A drive wheel hangs on a swing arm that turns a few degrees about a fixed shaft. This piece holds the arm's two plain bearings.

- Datum: the arm's inner face, counting outward along the shaft.
- The arm is aluminium, 20 mm thick, with a 28 mm bore for this piece.
- Bearings: flanged polymer bushes, 20 mm bore, 23 mm outside, 15 mm long, with a 30 mm flange. One enters from each end.
- The wheel's plane is at 53 mm. The tyre's surface passes 40 mm from the shaft's axis.
- There is room for bearings out to 75 mm.
- Sideways force at the tyre's contact: 150 N, acting 120 mm behind and 80 mm below the shaft. The wheel's load, its drive and its spring tilt the joint by up to 12 Nm more.
- The joint must not work loose or slide through the arm.
- Indoors, no lubrication. 80 a year.

The sideways force tries to twist the arm off its shaft, so the bushes need distance between them. A 64 mm sleeve sets their middles at 7.5 and 56.5 mm, one on each side of the wheel's plane. The 150 N makes 12 Nm and 18 Nm about two axes, 21.6 Nm together, and the other loads add up to 12 Nm. Over 49 mm, 33.6 Nm gives 686 N per bush, or 686 / (20 × 15) = 2.3 MPa.

I turn it from stainless 303, which cuts freely and needs no coating in the bore. The seat is 28.06 mm, a press fit of 0.06 mm in the arm, with a lead-in at its front. Behind the seat the outside steps up to 30 mm. That shoulder stops against the arm's outer face and matches the bush flange.

The seat and the 23 mm bore are made in one chucking, so the arm turns true to its bore. Both ends of the bore have a 0.5 mm chamfer to start the bushes.

CAD program (FreeCAD, mm):

```python
"""Pivot sleeve. Pressed into the arm's eye; it sets the bushes on both sides of the wheel's plane."""

import FreeCAD as App
import Part
from FreeCAD import Vector

LEAD = 0.5  # lead-in chamfer
ARM_T = 20
SLEEVE_D = 30
SLEEVE_SEAT = 28
SLEEVE_L = 64
SLEEVE_PRESS = 0.06
BUSH_D = 23


def turned(*points):
    """Revolves a half section of (diameter, z) points about Z."""
    corners = [Vector(d / 2, 0, z) for d, z in points]
    section = Part.Face(Part.makePolygon(corners + corners[:1]))
    return section.revolve(Vector(0, 0, 0), Vector(0, 0, 1), 360)


seat = SLEEVE_SEAT + SLEEVE_PRESS
part = turned((BUSH_D + 2 * LEAD, 0), (seat - 2 * LEAD, 0), (seat, LEAD), (seat, ARM_T), (SLEEVE_D, ARM_T), (SLEEVE_D, SLEEVE_L),
              (BUSH_D + 2 * LEAD, SLEEVE_L), (BUSH_D, SLEEVE_L - LEAD), (BUSH_D, LEAD))

result = part
Part.show(result)
```
